- Brings the light of one status lamp through the side wall of a controller.
- Wall: 2 mm thick, leaning 2.5°, with a round hole of 2 mm. Datum: the wall's inner face.
- Lamp: on a circuit board whose edge stands 2.2 mm inside that face.
- It is put in from inside and must not be pushed out or fall in.
- No gap may admit a 1 mm wire. Indoors, touched by fingers.
- 3,000 a year.

The part must pass light and stand a finger's push, so it is polycarbonate, tinted so that the lamp shows only when lit. Injection moulding gives a clear surface without polishing.

A stem starts at 1.8 mm in diameter and narrows to 1.5 mm, so it enters the 2 mm hole easily even though the wall leans. It is 2.1 mm long and ends about flush with the outside.

A flange 3.4 mm in diameter and 1 mm thick stops it from passing through the wall and offers a face for glue. It leaves about 1.2 mm to the board's edge. The mould parts at the flange, so stem and flange each draw from their own half.

The model, in CadQuery:

```python
"""Status lens. z = 0 on the flange, inside the frame's wall."""

import math
import cadquery as cq

LEAD_IN = 0.3
BOX_WALL = 2
STATUS_D = 2


def tan(degrees):
    return math.tan(math.radians(degrees))


lens = (
    cq.Workplane("XZ")
    .polyline([
        (0, -1),
        (3.4 / 2 - tan(3), -1),
        (3.4 / 2, 0),
        ((STATUS_D - 0.2) / 2, 0),
        ((STATUS_D - 0.25) / 2, BOX_WALL - LEAD_IN),
        ((STATUS_D - 0.5) / 2, BOX_WALL + 0.1),
        (0, BOX_WALL + 0.1),
    ])
    .close()
    .revolve(360, (0, 0, 0), (0, 1, 0))
)

result = lens
```
